The autoclave's perforated drum is lifted out by one hand, and this is what the hand holds. Drum and load weigh 70 N at most.

Take the drum's axis, and the height of the two pivots, as datum. The pivots are 4.4 mm holes in upright ears, 1.5 mm thick, on opposite sides; the ears' faces lie 125.7 and 127.2 mm from the axis. The drum's rim is a 4 mm wire hoop, 132 mm outside radius, with its top 2 mm below the pivots. The part must fold down to either side and rest on that hoop. Folded, it has to stay inside the chamber's 140 mm radius, and a hose crosses 10 mm above the pivots. With the lid on, that hose, 10 mm thick, goes down into the drum on one side, 97 mm from the line through the pivots and 68 mm from the drum's axis along it. It sees steam at 126 °C on every run. 4,000 a year.

A single bent wire does the whole job: 4 mm 304, annealed so that it takes tight 4 mm bends, and proof against steam.

The ends point inward and enter the ears from outside, reaching in to 118 mm, so they can't slip out when the legs spread a little. The legs bend up just outside the ears. The wire reaches out to 133.6 mm there, 6 mm inside the chamber. The legs lean inward to a straight grip about 86 mm long, room for a hand, 123 mm above the pivots. Folded, the 4 mm wire lies on the hoop, 2 mm below its centre, and the grip's corners reach 132.5 mm from the axis, clear of the chamber wall. It clears the hose only when folded away from the side where that goes down. On the hose's side a leg would pass less than 4 mm from the hose's centre, where the two need 7 mm, and press on it. So the instructions must say to fold the wire away from the hose before the lid goes on.

The weak point is the middle of the grip. Each leg carries 35 N, with an 81 mm arm at the upper corners: 2,850 N·mm over 6.3 mm³ is about 450 MPa if nothing supports the leg. With the hand's pull spread over the 86 mm grip, its middle sees more: 35 N × (126.5 − 21.5) mm = 3,675 N·mm, about 585 MPa. In fact the legs spring inward until they lean on the ears, which relieves the corners and the grip. Some set is likely, so a full-load lift has to be tested.

CAD program (CadQuery, mm):

```python
"""Bail."""

import cadquery as cq

BAIL_D, BAIL_BEND, BAIL_PATH = 4, 4, [(118, 0), (135.5, 0), (45, 123)]
BAIL = [*[(x, y, 0) for x, y in BAIL_PATH], *[(-x, y, 0) for x, y in BAIL_PATH[::-1]]]

path = cq.Wire.makePolygon([cq.Vector(*p) for p in BAIL]).fillet(BAIL_BEND)

result = cq.Workplane("YZ", origin=BAIL[0]).circle(BAIL_D / 2).sweep(path)
```
